A spraying drone's electronics bay lies between two flat plates, 52 mm apart and each 2.5 mm thick, and this wall closes one stretch of its side against mist and rinsing water. Measured along the wall's line from the corner where it meets the next wall, both plates have slots centred at 38.3 and 85.3 mm. Each slot is 2.2 mm wide with a straight length of 10.5 mm and round ends, and the line is free from 0 to 104.8 mm. Posts and hinge blocks carry the flight loads, so the wall sees only handling and splashes; sealant will be run along its seams, and 1,200 are needed a year.

The wall has to locate itself and leave seams thin enough for sealant. I mill it from 2 mm phenolic laminate, which gives 0.2 mm of play in the slots, doesn't corrode in fertiliser and needs no tool of its own.

The panel is 104 mm long and 52 mm high, so it fills the space between the plates and leaves a few tenths at each end. Two tabs, 9 mm wide, stand out 2.5 mm above and below and end flush with the plates' outer faces.

The cutter can't leave a sharp inside corner at a tab's root. I give each root a 1.1 mm radius, which makes the tab 11.2 mm wide there. The slot's round ends take that width, so the panel still seats on the plate.

The model, in CadQuery:

```python
"""Flank wall. The origin is the panel's middle, 52.3 mm along the wall's line from the corner; x runs away from the corner, y up."""

import cadquery as cq

PLATE_T = 2.5
BODY_GAP = 52
WALL_T = 2
FLANK_WALL_L = 104
FLANK_TABS = (-14, 33)
TAB_L = 9
TAB_ROOT = 1.1

result = (
    cq.Workplane("XY")
    .box(FLANK_WALL_L, BODY_GAP, WALL_T)
    .pushPoints([(x, 0) for x in FLANK_TABS])
    .box(TAB_L, BODY_GAP + 2 * PLATE_T, WALL_T)
    .edges("|Z")
    .filter(lambda e: abs(e.Center().x) < FLANK_WALL_L / 2 - 0.01 and abs(e.Center().y) < BODY_GAP / 2 + 0.01)
    .fillet(TAB_ROOT)
)
```
